- An upright air cylinder, about 1.06 m tall and bolted down at its lower end only, helps to lift a robot's arm. This part steadies its barrel 300 mm above that fixing.
- Datum: the cylinder's axis.
- Barrel: 51 mm square, with its corners cut off by 6 mm at 45°.
- Support: the level top edge of a 25.4 mm thick aluminium plate, at that same height. The edge runs from 42 to 74 mm left of the axis and from 27 to 52.4 mm behind it.
- Loads at an emergency stop: 210 N forward or backward, 240 N to the right. To the left, the lower fixing holds the cylinder alone.
- The cylinder is already in place when this part goes on, and there is free room to its right.
- 120 pieces a year.

Since the cylinder is already standing, a closed ring would have to be threaded over its top. I make a jaw that is open to the left and slides on from the right. It holds the barrel at the front, the rear and the right, which are the three loaded directions.

It is flat, so it can be laser-cut from 12.7 mm 6061-T6 plate, with the two screw holes drilled in a jig. The mouth is 51.4 mm wide: 0.4 mm of play lets it go on without forcing the cylinder out of line.

The jaw is 10 mm wide at the front and on the right. With 210 N at the front finger's tip, 56 mm from the middle of the right side, that side sees 11,800 / (12.7 × 10² / 6) = 56 MPa in bending, far below yield. The root widens to 26.7 mm over the supporting plate and takes two M6 screws 16 mm apart, in line with the middle of that plate's edge.

The part in FreeCAD (millimetres):

```python
"""Balancer band."""

import math

import FreeCAD as App
import Part
from FreeCAD import Vector

HALF = 12.7
INCH = 25.4
CLEARANCE = {3: 3.4, 4: 4.5, 5: 5.5, 6: 6.6, 8: 9, 10: 11, 12: 13, 20: 22}
RAIL_20 = dict(w=20, h=17.5, waist=14.6, hole=6, head=9.5, sink=8.5, top=30, gap=4.6, wide=44, body=44, flange=8, long=77.5, steel=50.5, bx=36, by=32, m=5, deep=6)
TWO_D = 65
ONE_D = 60
ONE_Y = TWO_D + RAIL_20["top"]
ONE_BACK = ONE_Y + ONE_D
HEAD_Y = ONE_BACK + RAIL_20["top"]
HEAD_BACK = HEAD_Y + INCH
BALANCER_X = 122
BALANCER_Y = 158
BALANCER = dict(bore=40, side=54, barrel=51, cap=33, dead=105, holes=38, collar=35, nose=21, rod=16, stud=24, drawn_in=30)  # ISO 15552, bore 40
BAND_RIM, BAND_PLAY, BAND_HOLES = 10, 0.4, (56, 72)


def outline(*corners):
    """A face through corners (u, v) or (u, v, radius)."""
    points = [Vector(c[0], c[1], 0) for c in corners]
    arcs, ends = [], []
    for i, c in enumerate(corners):
        p = points[i]
        if len(c) < 3:
            arcs.append(None)
            ends.append((p, p))
            continue
        radius = c[2]
        before = (points[i - 1] - p).normalize()
        after = (points[(i + 1) % len(points)] - p).normalize()
        angle = before.getAngle(after) / 2
        setback = radius / math.tan(angle)
        start, end = p + before * setback, p + after * setback
        middle = p + (before + after).normalize() * (radius / math.sin(angle) - radius)
        arcs.append(Part.Arc(start, middle, end).toShape())
        ends.append((start, end))
    edges = []
    for i, arc in enumerate(arcs):
        if arc:
            edges.append(arc)
        edges.append(Part.LineSegment(ends[i][1], ends[(i + 1) % len(ends)][0]).toShape())
    return Part.Face(Part.Wire(edges))


HEAD_MID = HEAD_Y + INCH / 2

half = (BALANCER["barrel"] + BAND_PLAY) / 2
rim, root, back = half + BAND_RIM, BAND_HOLES[0] - 8 - BALANCER_X, HEAD_BACK - BALANCER_Y
band = outline((root, half), (half, half, 5), (half, -half, 5), (-half, -half, 2), (-half, -rim, 2), (rim, -rim, 14), (rim, rim, 14), (0, back, 14), (root, back)).extrude(Vector(0, 0, HALF))
for x in BAND_HOLES:
    band = band.cut(Part.makeCylinder(CLEARANCE[6] / 2, HALF + 2, Vector(x - BALANCER_X, HEAD_MID - BALANCER_Y, -1)))

result = band
Part.show(result)
```
